- Clamps a drone's propeller on its motor stud, and comes off in the field without a spanner.
- Stud: M6 × 1 right-hand. 7 mm of it stands above the washer that the nut sits on.
- Washer: seat 15.5 mm in diameter, bore 6.2 mm.
- Tightened to 2 N m with a 2.5 mm bar.
- The propeller takes up to 0.45 N m and pulls with 16 N, at up to 7,500 rpm.
- Outdoors; removed often.
- 160 a year.

Clamping has to drive the propeller by friction. The broad foot takes much of the tightening torque: with a friction coefficient of 0.2, acting at 3.1 mm in the thread and at the foot's mean radius of 5.5 mm, and 0.16 mm for the thread's pitch, 2 N m pulls about 2 / (0.00016 + 0.2 × (0.0031 + 0.0055)) = 1,060 N, far above the 16 N of thrust. At the foot's mean radius, the 1,044 N left under thrust holds 0.2 × 1,044 × 0.0055 = 1.15 N m, two and a half times the 0.45 N m that the propeller takes. The foot is the washer's full 15.5 mm, so the 1,060 N spreads over about 155 mm², or 7 MPa.

The blind thread is 10 mm deep for 7 mm of stud, so the nut seats before the stud bottoms.

Above a 1.2 mm lip the body tapers in a smooth bullet to 18.5 mm high. A 2.5 mm cross hole at 14.5 mm takes the bar; 3.2 mm of solid metal separates it from the thread.

A drill would wander on the curved flank, so a small spot face is cut first, 3.5 mm from the axis. The nut is turned from aluminium bar, and the hole is made on the mill.

CAD program (build123d, mm):

```python
"""Spinner nut."""

from build123d import *

EDGE = 0.3  # lead-in at the thread's mouth
STUD_D = 6
SPINNER_D, SPINNER_H, SPINNER_THREAD, TOMMY_D, TOMMY_Z = 15.5, 18.5, 10, 2.5, 14.5  # tightened to 2 N m by a bar in the cross hole
TOMMY_SPOT, TOMMY_FLAT = 3.175, 3.5  # spot face on which the cross hole's drill starts, and its distance from the axis
BASE = (Align.CENTER, Align.CENTER, Align.MIN)
RIGHT = (1, 0, 0)


def facing(point, way, across=None):
    """A place whose z points along way."""
    return Location(Plane(origin=point, z_dir=way, x_dir=across))


def turned(*outline):
    """A solid of revolution about z from its (radius, height) corners."""
    with BuildPart() as piece:
        with BuildSketch(Plane.XZ):
            Polygon(*outline, align=None)
        revolve(axis=Axis.Z)
    return piece.part


def lead_in(bore):
    """The cone that a countersink takes from a bore's mouth at z = 0."""
    return turned((0, 0), (bore / 2 + EDGE, 0), (0, bore / 2 + EDGE))


SPINNER_FLANK = [(SPINNER_D / 2, 1.2), (6.8, 2.6), (3.6, 16), (0, SPINNER_H)]  # lip, flank and nose
SPINNER_RADII = (42, 3.85)

with BuildPart() as nut:
    with BuildSketch(Plane.XZ):
        with BuildLine():
            Polyline(SPINNER_FLANK[3], (0, SPINNER_THREAD), (STUD_D / 2, SPINNER_THREAD), (STUD_D / 2, 0), (SPINNER_D / 2, 0), *SPINNER_FLANK[:2])
            RadiusArc(*SPINNER_FLANK[1:3], -SPINNER_RADII[0])
            RadiusArc(*SPINNER_FLANK[2:], -SPINNER_RADII[1])
        make_face()
    revolve(axis=Axis.Z)
    add(lead_in(STUD_D), mode=Mode.SUBTRACT)
    with Locations(facing((TOMMY_FLAT, 0, TOMMY_Z), RIGHT)):
        Cylinder(TOMMY_SPOT / 2, SPINNER_D / 2, align=BASE, mode=Mode.SUBTRACT)
        Hole(TOMMY_D / 2)

result = nut.part
```
